- 100,000 a year, for a small desk vacuum.
- Holds a woven disc, 62 mm across and 0.3 mm thick, with a 10 mm hole in its middle that must be closed, taut across a crumb container, and is lifted out by finger and thumb. Suction pulls the disc upward with 400 Pa.
- Datum: centre of the underside of its outer edge, which rests on six ribs reaching in to radius 33.
- Container wall: radius 35.9. Four lugs on it, at heights 5.4 to 6.2, narrow the way in and out to radius 35.6. An inlet collar, 14 mm bore, ends at height 0.7. Rising air and crumbs must be turned aside above it, with 3 mm crumbs passing.
- A foam ring, 73.4 mm outside, 65.2 mm inside and 3 mm thick, sits on the outer edge, its base at 1.2. The fan housing squeezes it to 2 mm; its inner wall is at radius 32.8 or more.
- Above: a guard at height 7.2 with a central ring of 11.6 mm bore. Inside that turns a hub, 5.7 mm across, from 11.3 up; its plate is at 16.6.
- Lifting takes about 3 N.

Suction on the disc is at most 400 Pa × 3,020 mm² = 1.2 N. The 3 N lift at the knob is the larger load: 0.5 N on each spoke, 20.8 mm from baffle to ring, gives at most 10.4 N mm on 0.86 mm³, or 12 MPa. ABS yields at about 40 MPa, so light sections are enough. Six spokes, 1.6 mm wide and 1.8 mm high, lie above the mesh and back it where the air pushes. The mesh is welded in after moulding, so the frame's shrinkage can't slacken it.

A flange of 35.2 mm radius and 1.2 mm thickness carries the foam and passes the lugs by 0.4 mm. The wall inside it, at radius 32.5, clears the housing by 0.3 mm and raises the mesh to 4.2 mm, which leaves 3.5 mm over the collar for crumbs. A solid 16 mm baffle covers the collar's bore and closes the disc's hole.

The only height for a grip is inside the guard's ring. The knob is therefore 10 mm across and 9 mm high, and hollow, so that it stands round the turning hub with about 1 mm to spare. A 0.2 mm bead keeps fingers from slipping.

The model, in OpenSCAD:

```openscad
// Filter frame. Origin: the middle of the flange's underside. The spokes back the mesh against the suction.

$fn = 180;

DRAFT = 1;
PIN_DRAFT = 0.6;
LEAD_IN = 0.4;
FILTER_R = 35.2;
FILTER_WALL_R = 32.5;
FILTER_BORE_R = 31.2;
FILTER_RING_R = 28.8;
FILTER_T = 1.2;
MESH_T = 0.3;
MESH_LEVEL = 4.2;
SPOKES = 6;
SPOKE_W = 1.6;
SPOKE_H = 1.8;
BAFFLE_D = 16;
KNOB_D = 10;
KNOB_H = 9;
KNOB_WALL = 1.1;
BEAD_R = 1;
BEAD_H = 0.2;

function lean(height, angle = DRAFT) = height * tan(angle);

back = MESH_LEVEL + MESH_T;
top = back + FILTER_T;

module rim() {
    rotate_extrude()
        polygon([
            [FILTER_BORE_R + lean(back), 0],
            [FILTER_R, 0],
            [FILTER_R - 0.05, FILTER_T],
            [FILTER_WALL_R, FILTER_T],
            [FILTER_WALL_R - lean(top), top - LEAD_IN],
            [FILTER_WALL_R - LEAD_IN, top],
            [FILTER_RING_R + 0.05, top],
            [FILTER_RING_R, back],
            [FILTER_BORE_R, back]
        ]);
}

module spokes() {
    for (i = [0 : SPOKES - 1])
        rotate([0, 0, i * 360 / SPOKES])
            translate([0, -SPOKE_W / 2, back])
                cube([FILTER_BORE_R, SPOKE_W, SPOKE_H]);
}

// Hollow pull knob with a bead; it stands in the guard's ring, round the impeller's hub
module knob() {
    outer = KNOB_D / 2;
    inner = KNOB_D / 2 - KNOB_WALL;
    rotate_extrude() {
        polygon([
            [inner - lean(KNOB_H, PIN_DRAFT), top],
            [outer + lean(KNOB_H, PIN_DRAFT), top],
            [outer, top + KNOB_H],
            [inner + LEAD_IN / 2, top + KNOB_H],
            [inner, top + KNOB_H - LEAD_IN]
        ]);
        intersection() {
            translate([outer + BEAD_H - BEAD_R, top + KNOB_H - BEAD_R * 0.7])
                circle(BEAD_R);
            translate([outer - KNOB_WALL / 2, top])
                square([KNOB_WALL, KNOB_H]);
        }
    }
}

union() {
    rim();
    translate([0, 0, back])
        cylinder(d = BAFFLE_D, h = FILTER_T);
    spokes();
    knob();
}
```
